- Needed: 60 a year, for a sewer crawler.
- It closes the rear of the round camera can, hangs it between two cheeks and carries the electronics inside.
- Datum: the can's axis and rear end.
- Can: bore 54, widened to 56 over the last 6.7 mm; 67 deep. Four M3 screws come in radially at 45 degrees, 3.7 mm from the end.
- Cheeks: inner faces 102 apart; one M6 screw through each, on the axis's level, 8 behind the can's end.
- From the rear: a connector with M20 x 1.5 thread and a 26 mm hexagon, and an air valve M8 x 1.
- Inside: a power converter, 47.9 x 22.8 mm, that sheds 16 W, under a board 48 x 50 on four M3 posts at 34 x 30.
- An earth screw, M3; its thread and a spot of 8 mm round it stay bare of anodising. 1 bar; sewage.

Three jobs meet here: lid, hanger and heat sink. I mill them from one piece of 6061, as every joint between them would leak or hold back heat.

The plate is 101.7 x 63 x 16 mm. It slides between the cheeks with 0.15 mm a side, and its thickness takes an M6 thread in each end.

A spigot with an O-ring enters the can. Its root is wider, 55.9 mm, and holds the M3 threads. The ring passes the screw holes in the wider mouth without touching them.

A shelf, 36 wide, 5 thick and 50 long, carries converter and board. Its top lies 13 mm below the axis; its rounded lower corners stay about 2 mm inside the bore. From the converter's middle to the shelf's root are 26 mm, so 16 W warm it by 16 x 26 / (0.167 x 180) = 14 K.

The connector sits 6 mm above the axis and the valve 21 below, so both fit on the face.

CAD program (build123d, mm):

```python
"""Yoke. Closes the can and spans the cheeks. Its shelf carries the control board and draws off the converter's heat.

The origin is on the can's axis at its rear end; z runs to the rear, y is up.
CONTROL_X, HEIGHT_X, YOKE_X and CAN_SCREW_X are counted to the rear from a point 43 ahead of that end.
"""

import math
from build123d import *

SIDES = (-1, 1)
PITCH = {3: 0.5, 4: 0.7, 5: 0.8, 6: 1, 8: 1.25}
FINE = 1.5  # pitch of the connector's thread
LEAD = 0.5  # lead-in chamfer
COATED_PLAY = 0.1
GROOVE_W = 2.7
GROOVE_DEEP = 1.5
CORNER_R = 2
VALVE_M = 8
VALVE_PITCH = 1
VALVE_THREAD = 6
CONTROL_X = 4
CONTROL_HOLES = [(s * 17, t * 15) for s in SIDES for t in SIDES]
CHEEK_Y = 51
HEIGHT_X = (-31, 51)
CAN_Y = CHEEK_Y - 0.15  # the yoke slides between the cheeks, which its screws then draw in
CAN_BORE = 54
YOKE_T, YOKE_H, YOKE_TAP = 16, 63, 14
YOKE_X = HEIGHT_X[1] - YOKE_T / 2
SPIGOT_L, SPIGOT_GROOVE, CAN_SCREW_X, CAN_SCREW_TAP = 13, 1.8, 39.3, 8
CAN_REGISTER, CAN_REGISTER_L = 56, 6.5  # wider than the O-ring, which so passes the screw holes uncut
YOKE_SOCKET_Z = 6
YOKE_SOCKET_M = 20
YOKE_SOCKET_TAIL = 10
CAN_VALVE_Z, AIR_WAY = -21, 3
SHELF_W, SHELF_T, SHELF_TOP, SHELF_L = 36, 5, -13, 50
EARTH_TAP = 6.5
YOKE_EARTH = (-16.5, 9, -SPIGOT_L)
DOWN = (Align.CENTER, Align.CENTER, Align.MAX)
X, Y, Z = Vector(1, 0, 0), Vector(0, 1, 0), Vector(0, 0, 1)


def facing(point, way):
    """A place whose z points out of the face at that point."""
    return Plane(point, z_dir=way).location


def holes(points, way):
    return Locations(*[facing(p, way) for p in points])


def circle_of(radius, count, start=0):
    return [(radius * math.cos(a), radius * math.sin(a)) for a in (math.radians(start + 360 * k / count) for k in range(count))]


def blind(d, depth):
    Cylinder(d / 2, depth, align=DOWN, mode=Mode.SUBTRACT)


def tapped(m, depth):
    blind(m, depth)
    blind(m - PITCH[m], depth + 2 * PITCH[m])


def rounded(corners, plane=Plane.XY):
    """An outline through corners (u, v, radius)."""
    with BuildSketch(plane) as outline:
        with BuildLine():
            Polyline(*[c[:2] for c in corners], close=True)
        make_face()
        for u, v, radius in corners:
            if radius:
                fillet(outline.vertices().sort_by_distance((u, v, 0))[0], radius)
    return outline.sketch


def oblong(u0, u1, v0, v1, radius, plane=Plane.XY):
    return rounded([(u0, v0, radius), (u1, v0, radius), (u1, v1, radius), (u0, v1, radius)], plane)


def section_of(profile):
    """Half the section of a round piece, from points (radius, z)."""
    return rounded([(r, z, 0) for r, z in profile], Plane.XZ)


CAN_SCREW_WAYS = circle_of(1, 4, 45)


def yoke_outline():
    return oblong(-CAN_Y, CAN_Y, -YOKE_H / 2, YOKE_H / 2, CORNER_R)


def spigot_profile():
    r, register, root, end = (CAN_BORE - COATED_PLAY) / 2, (CAN_REGISTER - COATED_PLAY) / 2, CAN_BORE / 2 - GROOVE_DEEP, -SPIGOT_L
    return [(0, 0), (register, 0), (register, -CAN_REGISTER_L), (r, -CAN_REGISTER_L - 1), (r, end + SPIGOT_GROOVE + GROOVE_W), (root, end + SPIGOT_GROOVE + GROOVE_W),
            (root, end + SPIGOT_GROOVE), (r, end + SPIGOT_GROOVE), (r, end + LEAD), (r - LEAD, end), (0, end)]


def shelf_outline(z=-SPIGOT_L):
    return oblong(-SHELF_W / 2, SHELF_W / 2, SHELF_TOP - SHELF_T, SHELF_TOP, 1, Plane.XY.offset(z))


SHELF_POSTS = [(y, SHELF_TOP, CONTROL_X + x - YOKE_X) for x, y in CONTROL_HOLES]

with BuildPart() as yoke:
    extrude(yoke_outline(), YOKE_T, dir=Z)
    revolve(section_of(spigot_profile()), Axis.Z)
    with holes([(0, YOKE_SOCKET_Z, YOKE_T)], Z):
        blind(YOKE_SOCKET_M, YOKE_SOCKET_TAIL + 2)
        blind(YOKE_SOCKET_M - FINE, YOKE_T + SPIGOT_L)
    with holes([(0, CAN_VALVE_Z, YOKE_T)], Z):
        blind(VALVE_M, VALVE_THREAD + 2)
        blind(VALVE_M - VALVE_PITCH, VALVE_THREAD + 2 + 2 * VALVE_PITCH)
        blind(AIR_WAY, YOKE_T + SPIGOT_L)
    extrude(shelf_outline(), SHELF_L, dir=-Z)
    with holes(SHELF_POSTS, Y):
        blind(3, SHELF_T)
    with holes([YOKE_EARTH], -Z):
        tapped(3, EARTH_TAP)
    for side in SIDES:
        with holes([(side * CAN_Y, 0, YOKE_T / 2)], side * X):
            tapped(6, YOKE_TAP)
    for u, v in CAN_SCREW_WAYS:
        with holes([(u * CAN_REGISTER / 2, v * CAN_REGISTER / 2, CAN_SCREW_X - YOKE_X)], (u, v, 0)):
            tapped(3, CAN_SCREW_TAP)

result = yoke.part
```
